A 110 kg bench robot stands on a steel base plate, 20 mm thick and 536 mm deep, which needs a support under each side. Cables bend beneath the plate and need at least 40 mm of height. Measured back from the plate's front edge, M8 screws come down through the plate at 302 and 516 mm, and M12 bolts go down into the bench at 196 and 554 mm, all on one line. Before bolting, the centre of mass may lie only 19 mm behind the plate's front edge; once bolted, the arms can pull forward with 300 N·m. We need 100 a year, for a dry hall.

Standing unbolted decides the length. The support has to reach the plate's front edge, because an end 20 mm short would put the centre of mass ahead of it. At the rear it runs 39 mm past the plate, so the last M12 bolt clamps the support directly, its head 9 mm clear of the plate.

That makes 575 mm of 50 x 50 aluminium bar, sawn, drilled in a jig and anodised. The 50 mm height gives the cables their room, and almost the full width stays in contact with bench and plate.

The M8 threads are blind and 18 mm deep. The M12 holes go through at 13.5 mm. Against the forward pull, the rear bolts of the pair of supports share 300 / 0.554 = 540 N, which is little for M12. All outer edges are broken by 0.5 mm.

The part in CadQuery (millimetres):

```python
"""Riser. Runs to the plate's front edge, so that the robot stands while its table bolts are out."""

import math
import cadquery as cq

PLATE_FRONT = -210
RISER_H = 50
EDGE_BREAK = 0.5
RISER_Y = (PLATE_FRONT, 365)
RISER_SCREWS = (92, 306)
TABLE_BOLTS = (-14, 344)
METRIC = {2: (0.4, 2.4, 3.8, 1.5), 2.5: (0.45, 2.9, 4.5, 2), 3: (0.5, 3.4, 5.5, 2.5), 4: (0.7, 4.5, 7, 3), 6: (1, 6.6, 10, 5), 8: (1.25, 9, 13, 6), 10: (1.5, 11, 16, 8), 12: (1.75, 13.5, 18, 10)}


def tap_drill(m):
    return round(m - METRIC[m][0] + 0.001, 2 if m < 8 else 1)


def thread_depth(m):
    return {2.5: 6, 3: 8, 4: 9, 6: 12, 8: 18, 12: 24}[m]


def drill_depth(m):
    return thread_depth(m) + math.ceil(4 * METRIC[m][0]) / 2


def tapped(places, m):
    """A blind tapped hole at each place."""
    return places.cboreHole(tap_drill(m), m, thread_depth(m), drill_depth(m))


def clear(m):
    return METRIC[m][1]


riser = (
    cq.Workplane("XY", origin=(0, sum(RISER_Y) / 2, 0))
    .box(RISER_H, RISER_Y[1] - RISER_Y[0], RISER_H, centered=(True, True, False))
    .edges("|Z")
    .chamfer(EDGE_BREAK)
    .faces("<Z or >Z")
    .edges()
    .chamfer(EDGE_BREAK)
)
top = riser.faces(">Z").workplane(origin=(0, 0, RISER_H))
riser = tapped(top.pushPoints([(0, y) for y in RISER_SCREWS]), 8)
riser = (
    riser.faces(">Z")
    .workplane(origin=(0, 0, RISER_H))
    .pushPoints([(0, y) for y in TABLE_BOLTS])  # the table's M12 bolts go in from above
    .hole(clear(12))
)

result = riser
```
